Inside a quadcopter's body, this part holds the inner end of a 25 mm tube that carries one arm. Measured from the tube's axis, the inner faces of the two body plates lie 25 mm above and below, each with 3.4 mm holes 17.5 mm to either side for M3 x 8 screws through 2.5 mm of plate. A hard landing presses the tube down on the part with 0.92 kN; we need 240 a year, as light as they can reasonably be.

The tube presses down, so the part has to lead 0.92 kN into the lower plate. A slab of 6061-T6, 6 x 42 x 50 mm, does this standing on edge, and it can be milled from plate with no tooling.

The tube is bonded into a 25.2 mm bore, which leaves 0.1 mm a side for epoxy; a 0.4 mm lead-in keeps the edge from scraping the glue off. Beside the bore stand two legs of 8.4 x 6 mm. At their screw holes, where they are weakest, the load gives about 11 MPa.

Material above and below the bore does little, so a 26 x 7 mm window goes through at each place. The M3 threads, 6.5 mm deep, sit in the ends of the legs. They set the thickness: 6 mm leaves 1.5 mm on each side of the thread.

CAD program (OpenSCAD, mm):

```openscad
// Inner block.

$fn = 96;

PITCH = 0.5;  // ISO metric coarse, M3
LEAD_IN = 0.4;
TUBE_D = 25;
TUBE_SEAT = TUBE_D + 0.2;  // 0.1 a side for epoxy
GAP = 50;
BLOCK_W = 42;
INNER_T = 6;
BLOCK_SCREW_Y = 17.5;
// over and under the tube in the inner blocks: wide, high, corner radius
BLOCK_WINDOW_Z = 18.5;
BLOCK_WINDOW = [26, 7, 2.7];
// M3 in the block's ends: depth of the thread and of the drilled core
END_TAP = 6.5;
END_DRILL = 8;
eps = 0.01;

// Blind thread going up from its mouth at the origin, with the drilled core beyond.
module tapped(size, tap, drill) {
    translate([0, 0, -eps]) {
        cylinder(d = size, h = tap + eps);
        cylinder(d = size - PITCH, h = drill + eps);
    }
}

// The four M3 holes in a block's top and bottom.
module block_taps() {
    for (side = [-1, 1], end = [-1, 1])
        translate([0, side * BLOCK_SCREW_Y, end * GAP / 2])
            rotate([end > 0 ? 180 : 0, 0, 0])
                tapped(3, END_TAP, END_DRILL);
}

// A tube's seat with its lead-in, along +x from the face at the origin.
module tube_seat(depth) {
    r = TUBE_SEAT / 2;
    rotate([0, 90, 0])
        rotate_extrude()
            polygon([
                [0, -eps],
                [r + LEAD_IN + eps, -eps],
                [r, LEAD_IN],
                [r, depth + eps],
                [0, depth + eps]
            ]);
}

module rounded_rectangle(wide, high, r) {
    offset(r = r)
        square([wide - 2 * r, high - 2 * r], center = true);
}

difference() {
    cube([INNER_T, BLOCK_W, GAP], center = true);

    for (z = [BLOCK_WINDOW_Z, -BLOCK_WINDOW_Z])
        translate([0, 0, z])
            rotate([90, 0, 90])
                linear_extrude(height = 2 * INNER_T, center = true)
                    rounded_rectangle(BLOCK_WINDOW[0], BLOCK_WINDOW[1], BLOCK_WINDOW[2]);

    translate([-INNER_T / 2, 0, 0])
        tube_seat(INNER_T);

    block_taps();
}
```
